Four round struts carry the vehicle's tail. They are 28 mm thick, parallel to the hull's axis at a radius of 160 mm, and 90 degrees apart. We want buoyancy in three of the quarters between them, at least 3 kg of lift in each, right behind the last frame ring. That makes 36 blocks a year.

The skin's inner face has a radius of 227.5 mm, and connectors on the axis side reach out to 98 mm. Along the hull you have 180 mm before the next foam. Neighbouring blocks meet at the struts.

The ring's bolts and the electrical plugs lie behind these blocks. They must pull straight outward by hand once the skin is off, and stay put when pushed back, with nothing to lose overboard. They work in sea water at 300 m.

Each block is a full quarter ring, 100 to 225 mm in radius and 178 mm long, less 1 mm at each side. In closed-cell foam of 250 kg/m³, its 5.1 litres lift about 4 kg.

The struts stand exactly on its two side faces, so they can hold it. Each face has a half-round notch of 14.1 mm radius. On its inner side the notch runs out parallel to the pull, slightly shallower than the bar, which leaves a lip that stands 0.6 mm in the strut's way. The block snaps in between the two bars and is held by both.

To pass the lips it must get narrower for a moment. A slit 21 mm wide runs up its middle from the inside and leaves 15 mm of foam at the back as a hinge. All but the strap's two slots lies in one outline, so it is routed from slab without tooling. The slots are routed from the back with a 3 mm cutter.

A plain block would give the hand no hold: its back is smooth, and with 1 mm free at each end and 2 mm between neighbours no finger gets behind it. So it has a pull strap: two slots of 17 x 3 mm go through the hinge into the slit, 100 mm apart along the block, and a loop of polyester webbing, 15 x 1.5 mm and 360 mm round, is sewn shut through both. When it is pulled, 130 mm of the loop lie round the hinge and 230 mm stand out, which leaves 65 mm of room for a gloved hand. The slots take only 6 of the hinge's 178 mm.

The loop's slack is tucked into the slit, and the webbing lies within the 2.5 mm under the skin. Its seam is 3 mm thick and wouldn't fit there, so it stays in the slit.

On the lowest block the strap would cover a 16 mm drain hole in the skin, whose middle is 111 mm behind the block's front end. The lower tail shell's designer is asked to move that hole 55 mm aft, clear of the strap.

The part in build123d (millimetres):

```python
"""Quarter float."""

import math
from functools import cache
from build123d import *

play = 0.1  # clearance round each strut
strut_d = 28
strut_r = 160
float_r = 225
float_edge = 52
float_bore_r = 100
quarter_float_thick = 178
float_barb = 0.6
float_slit = 21
quarter_hinge = 15
strap_slot, strap_pitch = (17, 3), 100  # for a pull strap of webbing 15 x 1.5, which isn't drawn
FLIP = Rot(0, 180, 0)


def sin(degrees):
    return math.sin(math.radians(degrees))


def cos(degrees):
    return math.cos(math.radians(degrees))


def circle(r, bearings, z=0, under=False):
    """Places on a bolt circle about Z, counted from +Y."""
    return [Pos(r * sin(a), r * cos(a), z) * (FLIP if under else Pos()) for a in bearings]


def both(bearings):
    return [way * a for a in bearings for way in (1, -1)]


def float_quarter(inner, outer, edge=float_edge):
    """A quarter of a ring, about +Y, cut back by edge on both sides."""
    with BuildSketch() as sketch:
        Circle(outer)
        Circle(inner, mode=Mode.SUBTRACT)
        with Locations(Rot(0, 0, 45) * Pos(edge, edge)):
            Rectangle(outer, outer, align=Align.MIN, mode=Mode.INTERSECT)
    return sketch.sketch


def quarter_float_plan(barb=float_barb):
    with BuildSketch() as sketch:
        add(float_quarter(float_bore_r, float_r, 1))
        if barb:
            SlotOverall(2 * (float_r - quarter_hinge), float_slit, rotation=90, mode=Mode.SUBTRACT)
        with Locations(*circle(strut_r, both([45]))):
            Circle(strut_d / 2 + play, mode=Mode.SUBTRACT)
            if barb:
                Rectangle(strut_d - 2 * barb, strut_r, align=(Align.CENTER, Align.MAX), mode=Mode.SUBTRACT)
    return sketch.sketch


@cache
def make_quarter_float():
    """Snaps between two tail struts, and is pulled out by its strap to reach the last ring's bolts and the plugs."""
    with BuildPart() as block:
        extrude(quarter_float_plan(), quarter_float_thick)
        with BuildSketch(Plane.XZ):  # the strap's slots, through the hinge into the slit
            with Locations(*[(0, quarter_float_thick / 2 + half) for half in both([strap_pitch / 2])]):
                SlotOverall(*strap_slot)
        extrude(amount=float_r + 1, both=True, mode=Mode.SUBTRACT)
    return block.part


result = make_quarter_float()
```
